A safety grate lies in the hopper of a fruit press and is unbolted for cleaning. Please design the support for one side; each press needs two, so 120 a year.

Measure from the hopper's centre. Its end walls are 269 mm apart inside and its 4 mm steel side walls 506 mm apart. The grate is 6 mm thick, with M8 bolts, 16 mm long, dropped in from above. On each side there are two, 92 mm either way from the centre and 15 mm in from the side wall. There is no room for a spanner below. Allow 1,000 N on the grate for someone leaning on it, half to each side. Wet pulp falls past all day.

With no spanner below, the support itself must hold the threads. A plain 304 flat bar does it, 30 x 10 mm, sawn to 260 mm and welded to the side wall. That leaves 4.5 mm at each end wall.

The two M8 threads are 184 mm apart on the bar's middle line, which puts them 15 mm from the wall. The bolts reach 10 mm past the grate, so a 10 mm bar uses all of that thread.

Strength doesn't decide the size: 500 N at 15 mm from the wall, over 260 mm of bar, bends it with under 2 MPa.

The model, in CadQuery:

```python
"""Ledge."""

import cadquery as cq

RIB = 10
LEDGE_L, LEDGE_W, LEDGE_PITCH = 260, 30, 184  # the grate is bolted on two ledges
hole = 8

result = (
    cq.Workplane("XY")
    .box(LEDGE_L, LEDGE_W, RIB, centered=(True, True, False))
    .faces(">Z")
    .workplane()
    .rarray(LEDGE_PITCH, 1, 2, 1)
    .hole(hole)
)
```
